Design the link between shoulder and elbow of a welding robot. It hangs on one side of both joints. Origin: shoulder axis in the robot's middle plane; z runs toward the elbow, y is negative outward.

- Shoulder reducer: output face y = −76, 160 mm spigot, twelve M10 threads on 130 mm. Its 190 mm case turns as far out as y = −71.
- Elbow reducer, at z = 590: output face y = −72, 105 mm spigot, six M10 threads on 72 mm. Its 124 mm case reaches y = −67.
- Both neighbouring housings end at y = −57.
- Stop pins, 24 mm, 34 deep, each held by an M8 screw in the socket's floor, seated at y = −61.5: at (x 50, z 155), under a 50 mm buffer, 10 kN; at (x 18, z 486), under a 44 mm buffer, 4 kN.
- Two M8 cable clamps outside, at x = 18, z = 215 and 385.
- Also outside: an M5 earth stud at x = 16, z = 170, and a 184 mm cap over the shoulder screws, on four M5 at 172 mm.
- Zero notches for an 8 mm gauge pin, in line with those of the housings: floors at x = 96, z = 84, open toward +x, and at x = −62, z = 544, open toward −x.
- Torque at the shoulder: 441 N m steady, 1,650 peak.
- Every kilogram loads the shoulder motor.
- 300 a year.

Weight counts here, so the arm is A356, sand cast round one core and heat treated to T6. At this volume a pattern pays where a die would not.

The inner face lies at y = −60, 3 mm clear of the housings. From there the arm is hollowed into cells between a lengthwise spine and slanting cross ribs, about 7 mm thick. The outer skin stays closed, about 18 mm thick and 120 wide at mid-length, with rounded edges that make it worth a plate 100 wide. Taken alone it has 18 × 100² / 6 = 30,000 mm³, so even the full 1,650 N m gives 55 MPa; walls and spine lower that.

Recesses of 196 and 130 mm clear the turning cases by 1 mm at their floors. Both spigot seats are bored from the inner side in one set-up, which keeps the two axes parallel. The second set-up cuts the screw seats and clamp pads outside.

Solid bosses hold the stop pins. Beside the shoulder stop's boss, a cell would shrink to a slot 5 mm wide at its mouth and 2 mm at 40 mm depth, too thin for core sand. So the arm stays solid there, between x = 14 and 42 and z = 132 and 175, which adds about 40 g. Each reducer seat has an O-ring groove and a central grease outlet.

The part in build123d (millimetres):

```python
"""Upper arm."""

import math
from bisect import bisect
from collections import namedtuple
from dataclasses import dataclass
from functools import cache
from itertools import accumulate
from build123d import *

UPPER_ARM = 590
J2_NOTCH_AT = (96, 84)
J3_NOTCH_AT = (-62, -46)
STOCK = 3  # on the machined faces of castings
DRAFT = 1.5
LEAD_IN = 0.5
FACE_CORD, GROOVE_W, GROOVE_DEPTH = 3, 4, 2.3
NOTCH_W = 8
NOTCH_L = 10
PITCH = {3: 0.5, 4: 0.7, 5: 0.8, 6: 1, 8: 1.25, 10: 1.5, 12: 1.75, 16: 2, 20: 2.5}
CLEAR = {3: 3.4, 4: 4.5, 5: 5.5, 6: 6.6, 8: 9, 10: 11, 12: 13.5, 16: 18, 20: 22}
WAYS = {"+x": (1, 0, 0), "-x": (-1, 0, 0), "+y": (0, 1, 0), "-y": (0, -1, 0), "+z": (0, 0, 1), "-z": (0, 0, -1)}
CENTRE = [(0, 0)]


def polar(r, angle, centre=(0, 0)):
    return centre[0] + r * math.cos(math.radians(angle)), centre[1] + r * math.sin(math.radians(angle))


def ring(pcd, count, start=0, centre=(0, 0)):
    return [polar(pcd / 2, start + 360 * k / count, centre) for k in range(count)]


def box(u0, u1, v0, v1, r=0):
    return [(u0, v0, r), (u1, v0, r), (u1, v1, r), (u0, v1, r)]


def point(way, at, u=0, v=0):
    """The point at that place along the axis of way; u and v are the other two coordinates, in the order x, y, z."""
    return {"x": (at, u, v), "y": (u, at, v), "z": (u, v, at)}[way[1]]


def facing(way, at, u=0, v=0, turn=0):
    """A place whose z points that way."""
    return Plane(point(way, at, u, v), x_dir=(0, 1, 0) if way[1] == "x" else (1, 0, 0), z_dir=WAYS[way]).location * Rot(0, 0, turn)


@dataclass(frozen=True)
class Holes:
    """Like holes in a face that looks one way. kind: drill, tap, ream, bore or groove. seat: diameter and height of a spot face over them."""

    way: str
    at: float
    points: list
    d: float
    depth: float
    kind: str = "drill"
    seat: tuple = None
    lead: float = 0
    through: bool = False
    fine: float = None  # the pitch of a fine thread

    @property
    def pitch(self):
        return self.fine or PITCH[self.d]

    @property
    def core(self):
        return round(self.d - self.pitch + 0.01, 1)

    @property
    def drilled(self):
        return self.depth + 3 * self.pitch if self.kind == "tap" and not self.through else self.depth

    @property
    def floor(self):
        return self.at - sum(WAYS[self.way]) * self.depth

    def places(self, above=0):
        return [facing(self.way, self.at, *p) * Pos(0, 0, above) for p in self.points]


def tapped(way, at, points, size, depth, **more):
    return Holes(way, at, points, size, depth, "tap", **more)


def clear(way, at, points, size, depth, **more):
    return Holes(way, at, points, CLEAR[size], depth, through=True, **more)


def bore(way, at, floor, d, centre=(0, 0), lead=LEAD_IN, **more):
    return Holes(way, at, [centre], d, abs(at - floor), "bore", lead=lead, **more)


def groove(way, at, ring_d, centre=(0, 0)):
    """A face groove for an O-ring of that inside diameter, which grease presses outward."""
    return Holes(way, at, [centre], ring_d + 2 * FACE_CORD, GROOVE_DEPTH, "groove")


Flat = namedtuple("Flat", "way at outline height")


def notch(way, at, floor, angle, length=NOTCH_L):
    """A zero notch in the edge of a face, open toward that angle. An axis stands at zero when one 8 mm gauge pin lies in both notches of its pair."""
    corners = [(*polar(NOTCH_W / 2, angle + side, polar(run, angle, floor)), 3.2) for run, side in ((0, 90), (0, -90), (18, -90), (18, 90))]
    return Flat(way, at - sum(WAYS[way]) * length, corners, length + STOCK)


Cycloid = namedtuple("Cycloid", "flange_d flange_t pilot_d pilot_l case_pcd case_screws case_screw out_d out_z out_pcd out_screws input_d")
RV80E = Cycloid(222, 20, 190, 20, 206, 16, 8, 160, 50, 130, 12, 38)  # J2
RV20E = Cycloid(145, 16, 124, 18, 135, 16, 6, 105, 40, 72, 6, 35)  # J3
RV_OUT_SCREW = 10
ARM_FACE_RING = 44
Fitting = namedtuple("Fitting", "thread pitch reach hexagon body length bore")
EARTH_STUD = Fitting(5, PITCH[5], 14, 10, 10, 16, 0)
BUFFER_D = 50
STOP_D = 24
STOP_DEPTH = 34


def output_holes(rv):
    return tapped("+z", rv.out_z, ring(rv.out_pcd, rv.out_screws), RV_OUT_SCREW, 21)


def stop_holes(way, at, centre):
    """The seat, socket and thread for a stop pin."""
    out = sum(WAYS[way])
    floor = at - out * STOP_DEPTH
    return bore(way, at + out * STOCK, at, BUFFER_D + 4, centre, lead=0), bore(way, at, floor, STOP_D, centre), tapped(way, floor, [centre], 8, 16)


ARM_Y = -60  # the upper arm's inner face
J2_SEAT_Y = -26
J2_BUFFER_R = 163
J2_BUFFER_ANGLE = 18
J3_AT = (0, UPPER_ARM)
SHOULDER_HUB_R, ELBOW_HUB_R = 112, 76
ARM_ROWS = [(-SHOULDER_HUB_R, -SHOULDER_HUB_R, SHOULDER_HUB_R, -135, ARM_Y, 5), (60, -92, 104, -137, ARM_Y, 5), (150, -56, 92, -140, ARM_Y, 5),
            (250, -44, 89, -142, ARM_Y, 5), (385, -45, 88, -141, ARM_Y, 5), (470, -52, 80, -128, ARM_Y, 5), (540, -66, 76, -110, ARM_Y, 5),
            (UPPER_ARM + ELBOW_HUB_R, -ELBOW_HUB_R, ELBOW_HUB_R, -104, ARM_Y, 5)]
POCKET = [(128, -52, 10, 48, -118), (185, -38, 19, 78, -122), (250, -32, 22, 77, -124), (315, -32, 22, 77, -124), (380, -33, 21, 76, -120),
          (430, -36, 18, 72, -112), (478, -41, 14, 66, -102)]
ROOT_CELL = [(*polar(r, angle), 7) for r, angles in ((127, (49, 80, 111)), (107, (111, 80, 49))) for angle in angles]  # lightens the root of the arm
RIB_T, RIB_SLANT = 7, 14
J2_OUT_Y = J2_SEAT_Y - RV80E.out_z
J3_SEAT_Y = -32
J3_OUT_Y = J3_SEAT_Y - RV20E.out_z
J3_BUFFER_R, J3_BUFFER_ANGLE = 106, -80
HUB_CAP_D, HUB_CAP_Y, HUB_CAP_SCREWS = 184, -138, ring(172, 4, 45)
ARM_J2_RECESS = bore("+y", ARM_Y, J2_OUT_Y + 4, RV80E.pilot_d + 6, lead=1)
ARM_J2_PILOT = bore("+y", ARM_J2_RECESS.floor, J2_OUT_Y, RV80E.out_d)
ARM_J3_RECESS = bore("+y", ARM_Y, J3_OUT_Y + 4, RV20E.pilot_d + 6, J3_AT, lead=1)
ARM_J3_PILOT = bore("+y", ARM_J3_RECESS.floor, J3_OUT_Y, RV20E.out_d, J3_AT)
ARM_GROOVES = groove("+y", J2_OUT_Y, ARM_FACE_RING), groove("+y", J3_OUT_Y, ARM_FACE_RING, J3_AT)
ARM_STOP_HOLES = [stop_holes("+y", ARM_Y - 1.5, centre) for centre in (polar(J2_BUFFER_R, 90 - J2_BUFFER_ANGLE), polar(J3_BUFFER_R, J3_BUFFER_ANGLE, J3_AT))]
ARM_NOTCHES = notch("+y", ARM_Y, J2_NOTCH_AT, 0), notch("+y", ARM_Y, (J3_NOTCH_AT[0], UPPER_ARM + J3_NOTCH_AT[1]), 180)
ARM_CAP_SEAT = bore("-y", HUB_CAP_Y - 6, HUB_CAP_Y, HUB_CAP_D + 8, lead=0)
ARM_J2_SEAT = bore("-y", J2_OUT_Y - 22 - STOCK, J2_OUT_Y - 22, 150, lead=0)
ARM_J2_HOLES = clear("-y", ARM_J2_SEAT.floor, output_holes(RV80E).points, RV_OUT_SCREW, 22)
ARM_J2_PLUG = tapped("-y", ARM_J2_SEAT.floor, CENTRE, 16, 22, through=True, fine=1.5)
ARM_CAP_HOLES = tapped("-y", HUB_CAP_Y, HUB_CAP_SCREWS, 5, 10)
ARM_J3_HOLES = clear("-y", J3_OUT_Y - 18, ring(RV20E.out_pcd, RV20E.out_screws, 0, J3_AT), RV_OUT_SCREW, 18, seat=(18, 22))
ARM_J3_PLUG = tapped("-y", J3_OUT_Y - 26, [J3_AT], 16, 26, seat=(25, 12), through=True, fine=1.5)
ARM_CLAMP_HOLES = tapped("-y", -138, [(18, 215), (18, 385)], 8, 16, seat=(34, 8))
ARM_EARTH = tapped("-y", -137, [(16, 170)], EARTH_STUD.thread, 16, seat=(14, 6))  # its seat stays bare


def outline(points, axis="+z", at=0):
    """A sketch square to an axis through (u, v) corners; a third number rounds the corner, or chamfers it if negative."""
    plane = {"x": Plane.YZ.offset(at), "y": Plane.XZ.offset(-at), "z": Plane.XY.offset(at)}[axis[1]]
    with BuildSketch(plane) as sketch:
        Polygon([p[:2] for p in points], align=None)
        for u, v, size in (p for p in points if len(p) == 3 and p[2]):
            corner = sketch.vertices().sort_by_distance((u, v))[0]
            fillet(corner, size) if size > 0 else chamfer(corner, -size)
    return sketch.sketch


def prism(points, axis, start, end, taper=0, round_end=0, mode=Mode.ADD):
    """Extrudes an outline along an axis from start to end, with draft, and rounds the edges of the far end."""
    way = Vector(WAYS["+" + axis]) * math.copysign(1, end - start)
    with BuildPart() as solid:
        face = outline(points, "+" + axis, start).face()
        extrude(face if face.normal_at().dot(way) > 0 else -face, abs(end - start), taper=taper)
        if round_end:
            fillet(solid.faces().sort_by(Axis((0, 0, 0), way))[-1].edges(), round_end)
    add(solid.part, mode=mode)


def revolved(profile):
    """The solid of a profile of (diameter, z) corners."""
    with BuildPart() as solid:
        revolve(outline([(d / 2, *rest) for d, *rest in profile], "+y"), Axis.Z)
    return solid.part


def spin(profile, axis="z", centre=(0, 0), mode=Mode.ADD):
    add(facing("+" + axis, 0, *centre) * revolved(profile), mode=mode)


def machine(*features):
    """Cuts flats, bores and holes."""
    for f in features:
        if isinstance(f, Flat):
            prism(f.outline, f.way[1], f.at, f.at + sum(WAYS[f.way]) * f.height, mode=Mode.SUBTRACT)
            continue
        top = [(0, f.seat[1]), f.seat, (f.seat[0], 0)] if f.seat else [(0, 0)]
        mouth = [(f.d + 2 * f.lead, 0), (f.d, -f.lead)] if f.lead else [(f.d, 0)]
        core = [(f.core, -f.depth), (f.core, -f.drilled)] if f.drilled > f.depth else []
        tool = revolved(box(f.d - 2 * GROOVE_W, f.d, -f.depth, 0) if f.kind == "groove" else [*top, *mouth, (f.d, -f.depth), *core, (0, -f.drilled)])
        add([place * tool for place in f.places()], mode=Mode.SUBTRACT)


def section(x, y0, y1, z0, z1, n, mid, slope):
    """The outline across X at x, widest at height mid. n: 2 is an ellipse, 6 nearly square. Both halves lean in by slope."""
    y, half, edges = (y0 + y1) / 2, (y1 - y0) / 2, []
    for high in (z1 - mid, z0 - mid):
        if abs(high) < 1e-6:
            edges.append(Edge.make_line((x, y1, mid), (x, y0, mid)))
            continue
        lean = min(slope * abs(high), 0.6 * half)
        turns = [k * math.pi / 400 for k in range(401)]
        rise = [abs(math.sin(t)) ** (2 / n) if 0 < k < 400 else 0 for k, t in enumerate(turns)]
        fine = [Vector(x, y + (half - lean * r) * math.copysign(abs(math.cos(t)) ** (2 / n), math.cos(t)), mid + high * r) for t, r in zip(turns, rise)]
        run = [0, *accumulate((b - a).length for a, b in zip(fine, fine[1:]))]
        spots = [(bisect(run, s := run[-1] * k / 12) - 1, s) for k in range(1, 12)]
        points = [fine[0], *(fine[i] + (fine[i + 1] - fine[i]) * ((s - run[i]) / (run[i + 1] - run[i])) for i, s in spots), fine[-1]]
        ways = [Vector(0, -lean, way * high).normalized() * (run[-1] / 12) for way in (1, -1)]
        edges.append(Edge.make_spline(points, ways, parameters=list(range(13)), scale=False))
    return Wire(edges)


def barrel_end(row, depth, about):
    """Rows that close an end as a barrel of radius depth about "y" or "z"."""
    x, y0, y1, z0, z1, n, mid = row
    y, rows = (y0 + y1) / 2, []
    for f in (0.12, 0.2, 0.3, 0.4, 0.5, 0.6, 0.7, 0.8, 0.87, 0.93, 0.97, 0.99, 1):
        fy, fz = (1, f) if about == "y" else (f, 1 - (1 - f) ** 4 * 1.3)
        rows.append((x + depth * (1 - math.sqrt(1 - f * f)), y + (y0 - y) * fy, y + (y1 - y) * fy, mid + (z0 - mid) * fz, mid + (z1 - mid) * fz, n, mid))
    return rows


def even(rows):
    """Rows at even steps, on curves that pass through the given ones and never overshoot them."""
    steps = [math.hypot(b[0] - a[0], max(abs(v - u) for u, v in zip(a[1:5], b[1:5]))) for a, b in zip(rows, rows[1:])]
    rates = [[(v - u) / h for u, v in zip(a, b)] for a, b, h in zip(rows, rows[1:], steps)]
    slopes = [rates[0], *([2 * p * q / (p + q) if p * q > 0 else 0 for p, q in zip(a, b)] for a, b in zip(rates, rates[1:])), rates[-1]]
    out, count = [], min(max(round(sum(steps) / 15), 20), 40)
    for i in range(count):
        s, k = i * sum(steps) / (count - 1), 0
        while k < len(steps) - 1 and s > steps[k]:
            s, k = s - steps[k], k + 1
        t, h = s / steps[k], steps[k]
        out.append([(1 + 2 * t) * (1 - t) ** 2 * a + t * (1 - t) ** 2 * h * p + t * t * (3 - 2 * t) * b + t * t * (t - 1) * h * q
                    for a, b, p, q in zip(rows[k], rows[k + 1], slopes[k], slopes[k + 1])])
    return out


def flow(rows, mid=0, start=None, end=None, at=Plane.XY, draft=DRAFT):
    """Lofts rows (x, y0, y1, z0, z1, n) along X, with draft from the height mid. start, end: (radius, axis) of a barrel there."""
    rows = [(*row, mid) for row in rows]
    if start:
        rows = barrel_end(rows[0], *start) + rows[1:]
    if end:
        rows = rows[:-1] + barrel_end(rows[-1], -end[0], end[1])[::-1]
    rows = even(rows)
    near = [(rows[max(k - 1, 0)], rows[min(k + 1, len(rows) - 1)]) for k in range(len(rows))]
    steep = [min(math.hypot(1, max(abs(b[1] - a[1]), abs(b[2] - a[2])) / (b[0] - a[0])), 4) for a, b in near]
    return Solid.make_loft([at * section(*row, math.tan(math.radians(draft)) * s) for row, s in zip(rows, steep)])


UPRIGHT = Plane((0, 0, 0), x_dir=(0, 0, 1), z_dir=(0, 1, 0))  # rows run along z and give x0, x1, y0, y1


def pocket_cells():
    """The outline and floor of each cell between the ribs. The cross ribs slant up from the spine to the walls."""
    half = RIB_T / 2
    for k, (low, high) in enumerate(zip(POCKET, POCKET[1:])):
        below, above = RIB_SLANT * (k > 0), RIB_SLANT * (high is not POCKET[-1])
        for wall, side in ((1, -1), (3, 1)):
            corners = [(low[2] + side * half, low[0] + half - below), (low[wall], low[0] + half + below), (high[wall], high[0] - half + above), (high[2] + side * half, high[0] - half - above)]
            yield [(*p, 8) for p in corners], max(low[4], high[4])


@cache
def upper_arm_body():
    """The upper arm as cast, without its core. The parting is its inner face."""
    with BuildPart() as body:
        add(flow(ARM_ROWS, ARM_Y, (SHOULDER_HUB_R, "z"), (ELBOW_HUB_R, "z"), UPRIGHT))
        spin([(0, ARM_Y - 20), (HUB_CAP_D + 8, ARM_Y - 20), (HUB_CAP_D + 2, HUB_CAP_Y - STOCK, 2), (0, HUB_CAP_Y - STOCK)], "y")
        spin([(0, ARM_J2_SEAT.at), (154, ARM_J2_SEAT.at, 2), (158, HUB_CAP_Y - 6), (0, HUB_CAP_Y - 6)], "y", mode=Mode.SUBTRACT)
    return body.part


@cache
def upper_arm_room():
    """The cells between the ribs, and the recesses for both reducers."""
    with BuildPart() as room:
        for corners, floor in pocket_cells():
            prism(corners, "y", ARM_Y + 1, floor, 2, 4)
        prism(ROOT_CELL, "y", ARM_Y + 1, POCKET[0][4], 2, 3)
        for _, socket, _ in ARM_STOP_HOLES:
            spin([(0, ARM_Y + 2), (BUFFER_D, ARM_Y + 2), (BUFFER_D + 5, ARM_Y - 70), (0, ARM_Y - 70)], "y", socket.points[0], Mode.SUBTRACT)
        add(room.solids().sort_by(SortBy.VOLUME)[:2], mode=Mode.SUBTRACT)  # the J2 stop's boss leaves a corner and a thin slot of its cell: both stay solid
        for recess, pilot in ((ARM_J2_RECESS, ARM_J2_PILOT), (ARM_J3_RECESS, ARM_J3_PILOT)):
            spin([(0, ARM_Y + 1), (recess.d - 5, ARM_Y + 1), (recess.d - 7, recess.floor + STOCK, 2), (pilot.d - 6, recess.floor + STOCK), (pilot.d - 8, pilot.floor + STOCK, 2),
                  (0, pilot.floor + STOCK)], "y", pilot.points[0])
    return room.part


with BuildPart() as arm:
    add(upper_arm_body())
    add(upper_arm_room(), mode=Mode.SUBTRACT)
    machine(ARM_J2_RECESS, ARM_J2_PILOT, ARM_J3_RECESS, ARM_J3_PILOT, *ARM_GROOVES, *ARM_STOP_HOLES[0], *ARM_STOP_HOLES[1], *ARM_NOTCHES)
    machine(ARM_CAP_SEAT, ARM_J2_SEAT, ARM_J2_HOLES, ARM_J2_PLUG, ARM_CAP_HOLES, ARM_J3_HOLES, ARM_J3_PLUG, ARM_CLAMP_HOLES, ARM_EARTH)

result = arm.part
```
